Each leg of a height-adjustable clothes rack has a fixed outer member, in which a thinner tube slides. This is the fixed member.

Measured from the floor:
- It stands in a foot socket with its floor at 3 mm and its mouth at 38 mm.
- A collar covers its top 34 mm, and the collar's shoulder rests on its end at 740 mm.
- Both sockets grip a round section of 22.0 mm, plus 0.1 mm on the diameter for a finish.
- A plastic sleeve of 20.4 mm outside diameter slides inside it, from 12 mm up to the shoulder, and must never jam. The sockets squeeze the member slightly.
- It carries up to 200 N along its axis.
- It is visible, indoors, and damp coats may touch it.
- The whole rack may weigh only 3 kg and has four of these; 400,000 are needed a year.

Between the sockets and the sliding sleeve there is room for a thin wall only. A 22 mm mild steel tube with a 0.5 mm wall has a 21.0 mm bore, which leaves the sleeve 0.3 mm a side. A 0.8 mm wall would leave nothing, and the sleeve would jam.

Strength is no problem in compression: 200 N on 33.8 mm² is 6 MPa. The thin wall also keeps each tube to about 195 g.

The length of 737 mm follows from the two seats. The tube is sawn square, because its upper end carries the collar's shoulder and its lower end stands on the socket floor. Both ends are deburred, then the tube is powder coated black at about 50 microns, which uses up the 0.1 mm that the sockets allow.

The model, in CadQuery:

```python
"""Lower upright. Z = 0 is its lower end, 3 mm above the floor."""

import cadquery as cq

LOWER_D = 22
BLACK_WALL = 0.5
LOWER_L = 737
d = LOWER_D
wall = BLACK_WALL
length = LOWER_L

result = (
    cq.Workplane("XY")
    .circle(d / 2)
    .circle(d / 2 - wall)
    .extrude(length)
)
```
